Each glass hose port on a condenser needs a cap that pulls a hose barb down onto a soft gasket, by hand and without tools. The port has a GL14 thread (14 × 2.5 mm), 11 mm long up to its rim, with 20 mm free behind the rim before the glass widens. The barb's flange is 12 mm across and, with the gasket pressed, lies between 1.6 and 4 mm in front of the rim; its stem in front of that is 8 mm, with ridges of 9.2 mm. Water at 1 bar or vacuum acts on the joint, and the caps may be autoclaved with the glass at 121 °C. At three a product, 6,000 a year are wanted.

I choose PBT-GF30, which stays stiff at 121 °C, and mould it on a core that unscrews from the GL14 thread.

The cap is 19 mm long. Thirteen millimetres of thread cover the whole thread on the glass, followed by a 12.3 mm pocket that centres the barb's flange. A 3 mm end wall presses on the flange. Its hole is 9.6 mm, so the 9.2 mm ridges pass through while the 12 mm flange is held.

Water at 1 bar pushes on the flange with at most 0.1 MPa × 113 mm² = 11 N, so the end wall is hardly loaded; hand tightening and hose tugs are the harder use.

The wall round the thread is about 2.5 mm, with a thicker collar of 21.6 mm at the open end, where the thread would otherwise spread the cap. Twenty ribs along the outside give wet fingers a grip, and stop short of the rounded front edge.

The model, in FreeCAD:

```python
"""Screw cap. z runs outward along the port from the condenser's axis; the glass rim is at z = 57, and the cap's open end at z = 45."""

from math import radians, tan
import FreeCAD as App
import Part
from FreeCAD import Vector

GL_D = 14
SCREW_CAP = [(GL_D / 2, 45), (10.8, 45), (10.7, 50), (9.5, 50), (9.3, 64), (4.8, 64), (4.8, 61), (6.15, 61), (6.15, 58), (GL_D / 2, 58)]
ORIGIN = Vector(0, 0, 0)
AXIS_Z = Vector(0, 0, 1)


def turn(profile):
    """Revolves a closed profile about z."""
    points = [Vector(r, 0, z) for r, z in profile]
    face = Part.Face(Part.makePolygon(points + points[:1]))
    return face.revolve(ORIGIN, AXIS_Z, 360)


def ribs(count, r, width, z0, z1):
    """Grip ribs that stand out to r at z0, with draft toward z1."""
    d = (z1 - z0) * tan(radians(0.6))
    # The wedge narrows along y, so it is stood up along z
    rib = Part.makeWedge(
        r - 2.4, z0, -width / 2, -width / 2 + d, r - 2.4 + d,
        r, z1, width / 2, width / 2 - d, r - d,
    ).rotated(ORIGIN, Vector(1, 0, 0), 90)
    return [rib.rotated(ORIGIN, AXIS_Z, i * 360 / count) for i in range(count)]


cap = turn(SCREW_CAP)

# Rounded outer edge of the top
rim = [e for e in cap.Edges
       if isinstance(e.Curve, Part.Circle) and e.Curve.Radius > 9 and e.Curve.Center.z > 63.9]
cap = cap.makeFillet(1, rim)

cap = cap.multiFuse(ribs(20, 10.2, 1.5, 50, 62.5)).removeSplitter()

result = cap
Part.show(result)
```
